This wheel is the second reduction in a small servo, driven at 4.33 to 1 by a 12-tooth pinion of module 0.15, 20° and +0.65 shift, 4.8 mm away, whose teeth reach 1.35 mm above the datum. The datum is a flat hood under the wheel; from it a boss 2.6 mm across rises 1.3 mm round the wheel's own axis, and on the boss runs a 9-tooth steel pinion of module 0.3, its end at 1.35, which the wheel must turn with 17 mN m at stall. The lowest 1.3 mm of this pinion is a stub to be pressed into the wheel, its teeth turned down to 2.715 mm across. A neighbouring pinion, 3.78 mm across and on the driving pinion's axis, starts at 1.4, and the next wheel passes overhead at 3.7; 20,000 a year, greased, with no hob below module 0.3.

The wheel has to mesh low, beside the boss, but hold its pinion above it. So it is a cup: a toothed rim at the bottom and a hub that rises over the boss.

52 teeth of module 0.15 are too fine for the hob, so it is turned and parted off drawn brass pinion rod, and the pinion's hole is broached. The rim is 0.9 mm thick and ends below the neighbouring pinion. Above it the hub is necked to 5 mm, which clears that pinion's tips by 0.4 mm.

The cup is 3 mm across, 0.2 clear of the boss all round, and 1.3 deep. Above it 1.2 mm of hub grips the steel pinion in a hole with the pinion's own tooth form, so the flanks carry the 17 mN m. The pinion's end stands 0.1 proud in the cup, and steel rather than brass takes the thrust. The wheel's tips are cut to 0.95 modules, so the moulded centres may close in a little.

The part in CadQuery (millimetres):

```python
"""Second gear. z = 0 is its underside, 0.15 above the hood.

GEAR_2_Z, FAR_THRUST_Z and PINION_2_Z are heights in the servo, where the hood is at 17.7.
Pinion 1 drives this wheel, and pinion 2 is pressed into it.
"""

import math
import cadquery as cq

STAGES = [(0.15, 10, 43), (0.15, 12, 52), (0.3, 9, 23), (0.3, 10, 30)]
PRESSURE_ANGLE, SHIFTS = 20, [0.4, 0.65, 0.4, 0.4]  # pinions are shifted out and wheels in
PINION_ADDENDUM = 0.9  # modules; it leaves a land on the pinions' tips
DEDENDUM, PINION_DEDENDA = 1.25, [1.4, 1.25, 1.25, 1.25]  # modules
WHEEL_ADDENDA = [1, 0.95, 1, 1]  # modules; the short tips of gear 2 leave room for the moulded centres to close in
BACKLASH = [0.04, 0.04, 0.04, 0.03]  # for moulded centres
PINION_THINNING = [0.02, 0.015, 0.02, 0.015]  # the rest of the backlash comes off the wheels; pinion 1 gives less, to keep the land on its tips
FILM = 0.05
FAR_THRUST_Z = 19
TOOTH_CHAMFER = 0.12
STUB_TOOTH_H = 0.85
STUB_PROUD = 0.1  # the end of pinion 2 is the thrust face
GEAR_2_Z, GEAR_2_FACE, GEAR_2_H, GEAR_2_HUB_D, GEAR_2_CUP_D = 17.85, 0.9, 2.5, 5, 3  # a cup over the boss
PINION_2_Z = FAR_THRUST_Z + FILM
GEAR_2_CUP_H = PINION_2_Z + STUB_PROUD - GEAR_2_Z


def polar(radius, angle):
    return radius * math.cos(angle), radius * math.sin(angle)


def tip_radius(stage, pinion=False):
    module, small, large = STAGES[stage]
    return module * (small / 2 + SHIFTS[stage] + PINION_ADDENDUM if pinion else large / 2 - SHIFTS[stage] + WHEEL_ADDENDA[stage])


def tooth_thinning(stage, pinion=False):
    return PINION_THINNING[stage] if pinion else BACKLASH[stage] - PINION_THINNING[stage]


def gear_outline(module, teeth, shift, thinning, tip_r, dedendum=DEDENDUM):
    """Involute spur teeth, the first one on +x. A root is one round."""
    pitch_r, alpha, step = module * teeth / 2, math.radians(PRESSURE_ANGLE), 2 * math.pi / teeth
    base_r, root_r = pitch_r * math.cos(alpha), pitch_r - module * (dedendum - shift)
    thickness = module * (math.pi / 2 + 2 * shift * math.tan(alpha)) - thinning

    def half_angle(radius):
        roll = math.acos(min(1, base_r / radius))
        return thickness / (2 * pitch_r) + (math.tan(alpha) - alpha) - (math.tan(roll) - roll)

    foot_r = root_r + 0.25 * module  # the root is rounded within the tip clearance
    flank = [(r, half_angle(r)) for r in (foot_r + k / 4 * (tip_r - foot_r) for k in range(5))]
    foot = flank[0][1]
    # up one flank, over the tip, down the other flank and through the root
    tooth = [
        *[(r, -a) for r, a in flank],
        (tip_r, 0),
        *reversed(flank),
        (root_r, step / 2),
        (foot_r, step - foot),
    ]
    outline = cq.Workplane("XY").moveTo(*polar(foot_r, -foot))
    for k in range(teeth):
        points = [polar(r, k * step + a) for r, a in tooth]
        for middle, end in zip(points[1::2], points[2::2]):
            outline = outline.threePointArc(middle, end)
    return outline.close()


def pinion_outline(stage):
    module, teeth, _ = STAGES[stage]
    return gear_outline(module, teeth, SHIFTS[stage], tooth_thinning(stage, pinion=True), tip_radius(stage, pinion=True), PINION_DEDENDA[stage])


def wheel_outline(stage):
    module, _, teeth = STAGES[stage]
    return gear_outline(module, teeth, -SHIFTS[stage], tooth_thinning(stage), tip_radius(stage))


def root_radius(stage):
    """Of that stage's pinion."""
    module, teeth, _ = STAGES[stage]
    return module * (teeth / 2 + SHIFTS[stage] - PINION_DEDENDA[stage])


def stub_radius(stage):
    return root_radius(stage) + STUB_TOOTH_H * STAGES[stage][0]


def toothed_hole(stage, depth):
    """Takes the stub of that stage's pinion."""
    stub = cq.Workplane("XY").circle(stub_radius(stage)).extrude(depth)
    return pinion_outline(stage).extrude(depth).intersect(stub)


def turned(profile):
    """The body of revolution of a profile of (radius, z) that starts and ends at its end faces."""
    points = [(0, profile[0][1]), *profile, (0, profile[-1][1])]
    return cq.Workplane("XZ").polyline(points).close().revolve(360, (0, 0), (0, 1))


def chamfered_teeth(tip_r, foot, top):
    """The profile that breaks the ends of teeth between two heights; it passes outside their tips."""
    inner, outer, rise = tip_r - TOOTH_CHAMFER, tip_r + TOOTH_CHAMFER, 2 * TOOTH_CHAMFER
    return [(inner, foot), (outer, foot + rise), (outer, top - rise), (inner, top)]


def plain_wheel(stage, face):
    return wheel_outline(stage).extrude(face).intersect(turned(chamfered_teeth(tip_radius(stage), 0, face)))


result = (
    plain_wheel(1, GEAR_2_FACE)
    .union(cq.Workplane("XY").circle(GEAR_2_HUB_D / 2).extrude(GEAR_2_H))
    .cut(cq.Workplane("XY").circle(GEAR_2_CUP_D / 2).extrude(GEAR_2_CUP_H))
    .cut(toothed_hole(2, GEAR_2_H))
)
```
